We need the front closure of a small electric cylinder. It carries the cylinder on the machine, holds the rod's bush and keeps dust out. Measure rearward from the machine plate's face.

- Plate: four M4 screws on a 32 mm square come through it; its middle hole is 31 mm.
- Barrel: face at 7 mm, bore 31 mm, four M3 threads at 17.5 mm across and 8.75 mm up and down. A 3 mm dowel stands 3 mm out of it, 7.5 mm to the right, seen from the front, and 17.5 mm below the axis.
- Bush for the 25 mm rod: 28 mm outside, 10 long, rear end at 11 mm. A wiper sits against its front, 27.2 mm outside and 2 thick, with a 1 mm lip.
- Limit switches slide from the front into two 4.4 mm slots in the barrel, 4 mm either side of centre and 19 mm up.

The axial load is 280 N either way. Stay within 48 mm square. Indoor use, IP40, 2,000 a year.

Bush, wiper and lip need 10 + 2 + 1 = 13 mm of depth, but only 7 mm lie between plate and barrel. So a 4 mm spigot goes back into the barrel and a 30 mm boss goes 2 mm forward into the plate's hole.

I mill it from 6061-T6 plate, with spigot and bush seat cut in one set-up so that the rod runs true to the barrel. The spigot is 30.92 mm across, because the pressed bush opens its 1.5 mm wall by about 0.04 mm.

The plate is 43 mm square. The barrel screws sit in seats 3.3 mm deep, so their 3 mm heads stay below the mounting face. The four M4 threads run right through, which gives 7 mm of engagement less a small countersink. A notch 14 mm wide and 5 mm deep in the top edge leaves both switch slots open. The single dowel hole is off centre, so the flange fits one way only, and at 3.05 mm it slips over its dowel.

CAD program (OpenSCAD, mm):

```openscad
// Front flange. z = 0 is the face on the barrel and z points forward, so the machine plate's face is at z = 7; y is up.

$fn = 96;

EDGE = 0.3; // edge break
LEAD_IN = 0.5; // chamfer on the boss
SLIP = 0.04; // a pilot is this much under its bore
SWELL = 0.04; // the pressed bush opens the spigot round it by this much
M4 = 4;
CLEAR_M3 = 3.4;
CAP_SEAT_D = 6.2;
CAP_SEAT_DEPTH = 3.3;
BORE = 31;
END_SCREW_X = 17.5;
END_SCREW_Y = 8.75;
END_SCREWS = [for (s = [[1, 1], [-1, 1], [-1, -1], [1, -1]]) [s.x * END_SCREW_X, s.y * END_SCREW_Y]];
FRONT_DOWELS = [[7.5, -17.5]]; // off centre, so that the flange fits one way only
FLANGE_W = 43;
FLANGE_R = 3;
FRONT_T = 7;
BOSS_D = 30;
BOSS_H = 2;
NOTCH_W = 14; // lets the switches into their slots
NOTCH_DEPTH = 5;
NOTCH_R = 2;
MOUNT_PITCH = 32; // four M4 for the machine frame
MOUNT_SINK_D = 4.5;
MOUNT_HOLES = [for (s = [[1, 1], [-1, 1], [-1, -1], [1, -1]]) s * MOUNT_PITCH / 2];
MOUTH_D = 25.8;
SPIGOT_D = BORE - SLIP - SWELL;
SPIGOT_L = 4;
DOWEL_HOLE_D = 3.05; // the flange slips over its dowel
DOWEL_HOLE_DEPTH = 4.5;
BUSH_D = 28; // wrapped bush to ISO 3547
BUSH_L = 10;
WIPER_D = 27.2;
WIPER_W = 2;

eps = 0.01;

module rounded_rect(w, h, r) {
    offset(r = r) square([w - 2 * r, h - 2 * r], center = true);
}

module plate() {
    hull() {
        linear_extrude(FRONT_T)
            rounded_rect(FLANGE_W - 2 * EDGE, FLANGE_W - 2 * EDGE, FLANGE_R - EDGE);
        translate([0, 0, EDGE])
            linear_extrude(FRONT_T - 2 * EDGE)
                rounded_rect(FLANGE_W, FLANGE_W, FLANGE_R);
    }
}

module notch_outline(grow = 0) {
    translate([0, FLANGE_W / 2])
        rounded_rect(NOTCH_W + 2 * grow, 2 * (NOTCH_DEPTH + grow), NOTCH_R + grow);
}

module switch_notch() {
    translate([0, 0, -eps])
        linear_extrude(FRONT_T + 2 * eps) notch_outline();
    // edge break round the notch
    hull() {
        translate([0, 0, FRONT_T - EDGE])
            linear_extrude(eps) notch_outline();
        translate([0, 0, FRONT_T + eps])
            linear_extrude(eps) notch_outline(EDGE + eps);
    }
}

module spigot_and_boss() {
    top = FRONT_T + BOSS_H;
    rotate_extrude($fn = 192)
        polygon([
            [0, -SPIGOT_L],
            [SPIGOT_D / 2 - EDGE, -SPIGOT_L],
            [SPIGOT_D / 2, -SPIGOT_L + EDGE],
            [SPIGOT_D / 2, eps],
            [BOSS_D / 2, eps],
            [BOSS_D / 2, top - LEAD_IN],
            [BOSS_D / 2 - LEAD_IN, top],
            [0, top]
        ]);
}

// seats for the bush and the wiper, and the mouth in front of them
module bore() {
    bush_end = BUSH_L - SPIGOT_L;
    wiper_end = bush_end + WIPER_W;
    top = FRONT_T + BOSS_H + eps;
    rotate_extrude($fn = 192)
        polygon([
            [0, -SPIGOT_L - eps],
            [BUSH_D / 2 + EDGE + eps, -SPIGOT_L - eps],
            [BUSH_D / 2, -SPIGOT_L + EDGE],
            [BUSH_D / 2, bush_end],
            [WIPER_D / 2, bush_end],
            [WIPER_D / 2, wiper_end],
            [MOUTH_D / 2, wiper_end],
            [MOUTH_D / 2, top],
            [0, top]
        ]);
}

module end_screw_hole() {
    translate([0, 0, -eps])
        cylinder(d = CLEAR_M3, h = FRONT_T + 2 * eps);
    translate([0, 0, FRONT_T - CAP_SEAT_DEPTH])
        cylinder(d = CAP_SEAT_D, h = CAP_SEAT_DEPTH + eps);
}

module mount_hole() {
    sink = (MOUNT_SINK_D - M4) / 2;
    translate([0, 0, -eps])
        cylinder(d = M4, h = FRONT_T + 2 * eps);
    translate([0, 0, FRONT_T - sink])
        cylinder(r1 = M4 / 2, r2 = MOUNT_SINK_D / 2 + eps, h = sink + eps);
}

difference() {
    union() {
        plate();
        spigot_and_boss();
    }
    switch_notch();
    bore();
    for (p = END_SCREWS) translate(p) end_screw_hole();
    for (p = MOUNT_HOLES) translate(p) mount_hole();
    for (p = FRONT_DOWELS)
        translate([p.x, p.y, -eps])
            cylinder(d = DOWEL_HOLE_D, h = DOWEL_HOLE_DEPTH + eps);
}
```
